Design the column that carries the satellite antenna on the back of a robotic mower, in sun and rain, and that a dealer can take off quickly; 4,000 are needed a year. It stands on a flat cover 3 mm thick, which has three keyholes at a radius of 42 mm (13 mm round ends, straight slots 8.3 mm wide that span a turn of 20°), an M5 insert 60 mm from the axis and a central hole for a 4 mm lead. Inside goes a receiver board with holes at 40 × 50 mm, and on top, at least 60 mm above the cover, a 161 mm ground plane and a cap of 163 mm inside diameter, both on six 2.9 mm screws at a radius of 75.5 mm, while a branch may push sideways with 100 N, 75 mm up.

Sun and rain point to ASA, moulded in one piece with 3 mm walls. The foot is about 107 mm across. Above a straight waist the wall flares to a 162 mm flange, which lies inside the cap's rim and carries the ground plane 66.5 mm above the cover.

Three 7 mm studs under the foot drop through the keyholes and turn into the slots. They are 3.2 mm long, 0.2 more than the cover's thickness, so the washers on their ends slide under it without clamping. At the keyholes' own radius of 42 mm they would bind halfway through the turn: their arc bows 0.64 mm out of the straight slots, so a stud, 7.1 mm thick at its root, needs a width of 8.4 mm and finds 8.3 mm. The studs therefore stand at a radius of 41.7 mm, which leaves at least 0.2 mm on each side. Their 12 mm washers, now 0.3 mm off the middle of the 13 mm round ends, still drop through with 0.2 mm to spare. As the washers do not clamp, one stud may have to hold the branch's 7.5 N m alone. The foot tips on its edge, 74 to 95 mm from that stud, and pulls it with up to about 100 N, still little for a 4.2 mm screw.

A 3.5 mm tab beside the foot takes one M5 screw, which stops the neck from turning back. It lies under the flare, so the mould needs a slide to form the gap between them. Four posts inside lift the receiver board clear of the foot.

The model, in CadQuery:

```python
"""Antenna neck. Its axis is z, and the top of the cover that it stands on lies at z = 236."""

import math
import cadquery as cq

WALL = 3
BOSS = 9
PILOT = 3.3
SMALL_BOSS, SMALL_PILOT, SMALL_CLEAR = 6.4, 2.3, 3.3  # for 2.9 mm thread-forming screws
M5_CLEAR = 5.5
TROUGH_Z = 236
NECK_R = 54
NECK_WAIST = 263
DOME_LOW = 299
NECK_SCREW_R = 41.7  # the keyholes lie at 42; the studs' arc bows out of their straight slots
DOME_SCREW_R = 75.5
DOME_SCREWS = 6
STUD_D = 7
STUD_H = WALL + 0.2
ANTENNA_LOCK, LOCK_TAB_T = (60, 0), 3.5
RADIO_HOLES, RADIO_Z = [(x, y) for x in (-20, 20) for y in (-25, 25)], 262


def ring(count, r):
    turns = [math.radians(360 * k / count) for k in range(count)]
    return [(r * math.cos(t), r * math.sin(t)) for t in turns]


def lean(height, degrees=1):
    return abs(height) * math.tan(math.radians(degrees))


def pegs(places, root, tip, d, draft=1):
    """Round bosses or core pins, d across at their tips."""
    cone = cq.Solid.makeCone(
        d / 2,
        d / 2 + lean(root - tip, draft),
        abs(root - tip),
        cq.Vector(0, 0, tip),
        cq.Vector(0, 0, root - tip),
    )
    return cq.Workplane("XY").pushPoints(places).eachpoint(lambda loc: cone.moved(loc))


def spun(points):
    """A half section (r, z), revolved about z."""
    return cq.Workplane("XZ").polyline(points).close().revolve(360, (0, 0, 0), (0, 1, 0))


def waist(z):
    """The round edge at height z."""
    return cq.selectors.NearestToPointSelector((0, 0, z))


STUDS = ring(3, NECK_SCREW_R)
NECK_TOP = DOME_LOW + 3.5


def neck_skin():
    flange = DOME_LOW + 0.5
    return (
        spun([
            (6, TROUGH_Z),
            (NECK_R - 0.7, TROUGH_Z),
            (NECK_R, NECK_WAIST),
            (71, flange),
            (80.7, flange),
            (80.9, NECK_TOP),
            (6.9, NECK_TOP),
        ])
        .edges(waist(NECK_WAIST))
        .fillet(6)
    )


# for the lock screw
tab_r = 6.5
tab = (
    cq.Workplane("XY", origin=(0, 0, TROUGH_Z))
    .moveTo(NECK_R - 3, -7)
    .lineTo(ANTENNA_LOCK[0] + 7 - tab_r, -7)
    .tangentArcPoint((tab_r, tab_r))
    .vLine(14 - 2 * tab_r)
    .tangentArcPoint((-tab_r, tab_r))
    .lineTo(NECK_R - 3, 7)
    .close()
    .extrude(LOCK_TAB_T, taper=-1)
)

hollow = (
    spun([
        (0, TROUGH_Z + WALL),
        (NECK_R - 3.6, TROUGH_Z + WALL),
        (NECK_R - WALL, NECK_WAIST + 0.7),
        (69, NECK_TOP),
        (69, NECK_TOP + 1),
        (0, NECK_TOP + 1),
    ])
    .edges(waist(NECK_WAIST + 0.7))
    .fillet(4)
)

result = (
    neck_skin()
    .union(tab)
    .cut(hollow)
    .union(pegs(STUDS, TROUGH_Z + WALL, TROUGH_Z + 15, BOSS))
    .union(pegs(STUDS, TROUGH_Z, TROUGH_Z - STUD_H, STUD_D))
    .union(pegs(RADIO_HOLES, TROUGH_Z + WALL, RADIO_Z, SMALL_BOSS))
    .cut(pegs([ANTENNA_LOCK], TROUGH_Z - 1, TROUGH_Z + LOCK_TAB_T + 1, M5_CLEAR))
    .cut(pegs(STUDS, TROUGH_Z - STUD_H - 1, TROUGH_Z + 12.5, PILOT - 0.1, 0.5))
    .cut(pegs(RADIO_HOLES, RADIO_Z + 1, TROUGH_Z + 5, SMALL_PILOT - 0.3, 0.5))
    .cut(pegs(ring(DOME_SCREWS, DOME_SCREW_R), DOME_LOW, NECK_TOP + 1, SMALL_CLEAR))
)
```
